Branch staff reach a printer through the back of a lobby robot, and this cover closes that back from 203 to 748 mm above the floor. Its styled oval has half axes of about 253 at the bottom, 238 at 420 high, 206 by 200 at 595 and 164 by 153 at the top, and it meets a front cover on the plane through both sides. A flat hatch for a 130 x 210 opening is centred 604 high and 170 behind that plane, leaning 14 degrees forward at its top, with a 168 x 230 frame lying flat inside; its two hinges, 60 above and below the hatch's middle on the right as seen from behind, each need two M3 screws 76.5 from the middle and 24 apart. M4 threads wait on both sides, 16 behind the plane, at heights 235, 414 and 627; 120 covers a year.

I vacuum-form it in ABS, from a 6 mm sheet for a 3 mm wall. The tool's face and two ends measure about 0.52 m² over a footprint of 0.24 m², so the sheet stretches 2.2 times and keeps 2.8 mm on average; a 3 mm sheet would end at 1.4. The piece is large, the number small, and a half oval draws off its tool to the rear.

A flat hatch can't close on a curved wall, so the tool carries a flat 242 mm long at the hatch's 14 degree lean. That is 12 mm longer than the frame inside. The flat runs out in slopes 45 degrees from its normal below and 15 above, blended at 5 mm into the flat and at 10 mm into the oval, which keeps sharp corners out of the formed sheet. The opening is routed straight from behind with 8 mm corners.

Four 3.4 mm holes beside it take the hinge screws. Six 4.5 mm holes, drilled square to the surface near the side rims, take the M4 screws, so the whole cover comes off to the rear for service. Each side rim stops 0.5 mm short of the dividing plane, which leaves an even seam. Primer and top coat follow after drilling.

CAD program (build123d, mm):

```python
"""Rear skirt."""

import math
from bisect import bisect
from functools import cache
from itertools import accumulate
from build123d import *

CUT = Mode.SUBTRACT
CLEAR = {3: 3.4, 4: 4.5, 5: 5.5, 6: 6.6, 8: 9}  # clearance holes; a hole at a screw's own diameter is tapped


def corners(x, y, at=(0, 0)):
    return [(at[0] + i * x, at[1] + j * y) for j in (-1, 1) for i in (-1, 1)]


WALL = 3
SKIN = ((180, 254, 254, 2), (260, 251, 251, 2), (340, 246, 246, 2), (420, 238, 237, 2), (505, 225, 222, 2.04), (595, 206, 200, 2.1), (665, 187, 179, 2.17),
        (730, 169, 158, 2.25), (790, 152, 140, 2.32), (845, 137, 125, 2.38), (900, 126, 113, 2.4), (960, 122, 106, 2.4), (1020, 127, 106, 2.4), (1080, 139, 110, 2.42),
        (1140, 153, 110, 2.48), (1190, 161, 102, 2.55), (1222, 162, 89, 2.55), (1241, 154, 75, 2.45), (1256, 131, 59, 2.3), (1267, 105, 43, 2.15), (1275, 76, 27, 2), (1280, 46, 13, 2))
SKIRT_Z = 203
WAIST_Z = 748
SEAM = 1
SIDE_SEAM = 0.5
SCOOP_Y, SCOOP_LOW, SCOOP_HIGH, SCOOP_SILL, SCOOP_BROW = 145, 654, 700, 24, 36  # the front cover's flat, and the slopes under and over it; they shape nothing on this cover
SLOT_Z = 676
ROUTER_R, BLEND = 3, 10
HATCH_Y, HATCH_Z, HATCH_LEAN, HATCH_FLAT = 170, 604, 14, 242
HATCH = (130, 210)
HATCH_CORNER = 8
HINGE_AT = (-60, 60)
HINGE_HOLES = corners(11.5, 12)
SHELVES = {"computer": (403, 92, -185, 180), "printer": (616, 98, -134, 68), "reader": (879, 92, -96, 68), "chest": (1013, 92, -58, 68)}  # top, half width, front, back
BLOCK_H = 22
BLOCK_Y = 16
HEM_SCREW_Z = 235


def curve(points):
    """400 points on the natural spline through these, whose first three numbers set the spacing."""
    steps = [math.dist(a[:3], b[:3]) for a, b in zip(points, points[1:])]
    bends = [[0] * len(points[0]) for _ in points]
    for _ in range(30):
        for k in range(1, len(points) - 1):
            p, q = steps[k - 1:k + 1]
            bends[k] = [(6 * ((c - b) / q - (b - a) / p) - p * u - q * v) / (2 * (p + q)) for a, b, c, u, v in zip(*points[k - 1:k + 2], bends[k - 1], bends[k + 1])]
    run, out = [0, *accumulate(steps)], []
    for i in range(400):
        k = min(bisect(run, s := run[-1] * i / 399), len(steps)) - 1
        t = (s - run[k]) / steps[k]
        out.append([a + (b - a) * t - t * (1 - t) * steps[k] ** 2 * ((2 - t) * u + (1 + t) * v) / 6 for a, b, u, v in zip(points[k], points[k + 1], bends[k], bends[k + 1])])
    return out


rows_of = cache(curve)


def read(line, value, column):
    """The point of a line at which that column has the value."""
    k = min(max(bisect([p[column] for p in line], value), 1), len(line) - 1)
    t = (value - line[k - 1][column]) / (line[k][column] - line[k - 1][column])
    return [a + (b - a) * t for a, b in zip(line[k - 1], line[k])]


def oval(turn, along, a, b, full, x=0, y=0):
    """A point of an oval section; full is 2 for an ellipse, and more for a squarer one."""
    c, s = math.cos(turn), math.sin(turn)
    r = (abs(c) ** full + abs(s) ** full) ** (1 / full)
    return x + a * c / r, y + b * s / r, along


@cache
def meridian(rows, section, turn, depth):
    """A line along the body, depth under its surface."""
    fine = rows_of(rows)
    line, out = [section(turn, *r) for r in fine], []
    for k, (p, r) in enumerate(zip(line, fine)):
        u = [b - a for a, b in zip(section(turn - 0.001, *r), section(turn + 0.001, *r))]
        v = [b - a for a, b in zip(line[max(k - 1, 0)], line[min(k + 1, len(line) - 1)])]
        normal = [u[i - 2] * v[i - 1] - u[i - 1] * v[i - 2] for i in range(3)]
        out.append([c - depth * n / math.hypot(*normal) for c, n in zip(p, normal)])
    return out


@cache
def sculpt(rows, start, end, depth=0, section=oval, half=False, past=0, sections=20, spans=32):
    """A smooth solid along z, depth under the surface that the rows give. half: only what lies at +y."""
    turns = [k * math.tau / spans for k in range(spans // 2 + 1 if half else spans)]
    lines = [meridian(rows, section, t, depth) for t in turns]
    run = [0, *accumulate(math.dist(a, b) for a, b in zip(lines[0], lines[0][1:]))]
    scale = [(s, p[2]) for s, p in zip(run, lines[0])]
    first, last = read(scale, start, 1)[0], read(scale, end, 1)[0]
    wires = []
    for i in range(sections):
        level = read(scale, first + (last - first) * i / (sections - 1), 0)[1]
        points = [Vector(*read(line, level, 2)) for line in lines]
        if half:
            step = Vector(0, points[1].Y, 0)
            edges = [Edge.make_spline(points, [step, -step], parameters=list(range(len(points))), scale=False)]
            back = [points[-1], *(p - Vector(0, past, 0) for p in (points[-1], points[0]) if past), points[0]]
            wires.append(Wire(edges + [Edge.make_line(a, b) for a, b in zip(back, back[1:])]))
        else:
            points = points[-spans // 4:] + points[:-spans // 4]
            wires.append(Wire([Edge.make_spline(points, periodic=True, parameters=list(range(spans + 1)))]))
    return Solid.make_loft(wires)


def on_surface(rows, section, along, column, value, turns, depth=0):
    """The point of a surface between two turns at which a column has the value, and the outward normal there."""
    def point(turn, under):
        return Vector(*read(meridian(rows, section, turn, under), along, 2))
    low, high = turns
    row = read(rows_of(rows), along, 0)
    for _ in range(30):
        middle = (low + high) / 2
        low, high = (middle, high) if section(middle, *row)[column] < value else (low, middle)
    across = point(low + 0.01, 0) - point(low - 0.01, 0)
    up = Vector(*section(low, *read(rows_of(rows), along + 1, 0))) - Vector(*section(low, *read(rows_of(rows), along - 1, 0)))
    return point(low, depth), across.cross(up).normalized()


def facing(origin, normal, across=None):
    """A place whose z is the normal and whose x is level."""
    return Location(Plane(origin, across or Vector(0, 0, 1).cross(Vector(normal)), normal))


def bores(places, d, low, high):
    """Cylinders to cut or add, from low to high along the z of each place."""
    return [Solid.make_cylinder(d / 2, high - low, Plane(place * Pos(0, 0, low))) for place in places]


HALF_TURNS = [Rot(0, 0, 0), Rot(0, 0, 180)]
FRONT = Rot(0, 0, 180)  # halves are sculpted at +y, the back
HATCH_AT = Pos(0, HATCH_Y, HATCH_Z) * FRONT * Rot(90 - HATCH_LEAN, 0, 0)
SCOOP_AT = Pos(0, -SCOOP_Y, SLOT_Z) * Rot(90, 0, 0)


def both_sides(place):
    """A place on the +x side, and the one that mirrors it."""
    point, way, across = place.position, Plane(place).z_dir, Plane(place).x_dir
    return [place, facing((-point.X, point.Y, point.Z), (-way.X, way.Y, way.Z), (across.X, -across.Y, -across.Z))]


@cache
def shell_screw(level):
    """Where a rear shell is screwed to the block on this shelf, or at the hem."""
    return facing(*on_surface(SKIN, oval, HEM_SCREW_Z if level == "hem" else SHELVES[level][0] + BLOCK_H / 2, 1, BLOCK_Y, (0, 1)))


def scoop(place, low, high, sill, brow, depth):
    """What a flat across a shell takes away: it runs from low to high, with a slope at each end."""
    reach, k = 70, [depth * math.tan(math.radians(90 - a) / 2) for a in (sill, brow)]
    points = [(low - k[0] - reach * math.tan(math.radians(sill)), reach - depth), (low - k[0], -depth), (high + k[1], -depth), (high + k[1] + reach * math.tan(math.radians(brow)), reach - depth)]
    with BuildPart() as room:
        with BuildSketch(Plane.YZ) as side:
            Polygon(*points, align=None)
            fillet(side.vertices().group_by(Axis.Y)[0], 5 + depth)
        extrude(amount=300, both=True)
    return place * room.part


def creases(body):
    """The edges in which flats and hollows meet the skin."""
    skin = max(body.faces().filter_by(GeomType.BSPLINE), key=lambda face: face.area)
    return [edge for edge in skin.edges() if abs((edge @ 0.5).Y) > 2 and abs((edge @ 0.25).Z - (edge @ 0).Z) > 0.001]


def skirt_body(side, depth=0, over=0):
    """Half of the skirt as a solid, depth under the skin; side is -1 for the front. It runs over its ends by so much."""
    with BuildPart() as body:
        add(HALF_TURNS[side < 0] * sculpt(SKIN, SKIRT_Z - over, WAIST_Z - SEAM / 2 + over, depth, half=True, sections=14))
        if side < 0:
            add(scoop(SCOOP_AT, SCOOP_LOW - SLOT_Z, SCOOP_HIGH - SLOT_Z, SCOOP_SILL, SCOOP_BROW, depth), mode=CUT)
        else:
            add(scoop(HATCH_AT, -HATCH_FLAT / 2, HATCH_FLAT / 2, 45, 15, depth), mode=CUT)
        fillet(creases(body), BLEND - depth)
    return body.part


def window(width, height, x=0, y=0, radius=ROUTER_R):
    with BuildSketch() as outline:
        with Locations((x, y)):
            RectangleRounded(width, height, radius)
    return outline.sketch


def hatch_opening():
    lean = math.radians(HATCH_LEAN)
    return window(HATCH[0], HATCH[1] * math.cos(lean) + WALL * math.sin(lean), 0, HATCH_Z - WALL / 2 * math.sin(lean), HATCH_CORNER)


def hinge_screws(side):
    """The screws of the hatch's hinges, on the door (-1) or on the shell (1)."""
    return [(HATCH[0] / 2 + u, at + v) for at in HINGE_AT for u, v in HINGE_HOLES if u * side > 0]


def side_seam(side, gap=SIDE_SEAM):
    """Trims a shell's rim back from the middle plane; side is -1 for a front shell."""
    split(bisect_by=Plane((0, side * gap / 2, 0), z_dir=(0, side, 0)))


with BuildPart() as shell:
    add(skirt_body(1))
    add(skirt_body(1, WALL, 1), mode=CUT)
    side_seam(1, SEAM)
    extrude(Plane.XZ * hatch_opening(), amount=300, dir=(0, 1, 0), mode=CUT)
    add(bores([HATCH_AT * Pos(*p) for p in hinge_screws(1)], CLEAR[3], -10, 10), mode=CUT)
    add(bores([place for level in ("hem", "computer", "printer") for place in both_sides(shell_screw(level))], CLEAR[4], -10, 10), mode=CUT)

result = shell.part
```
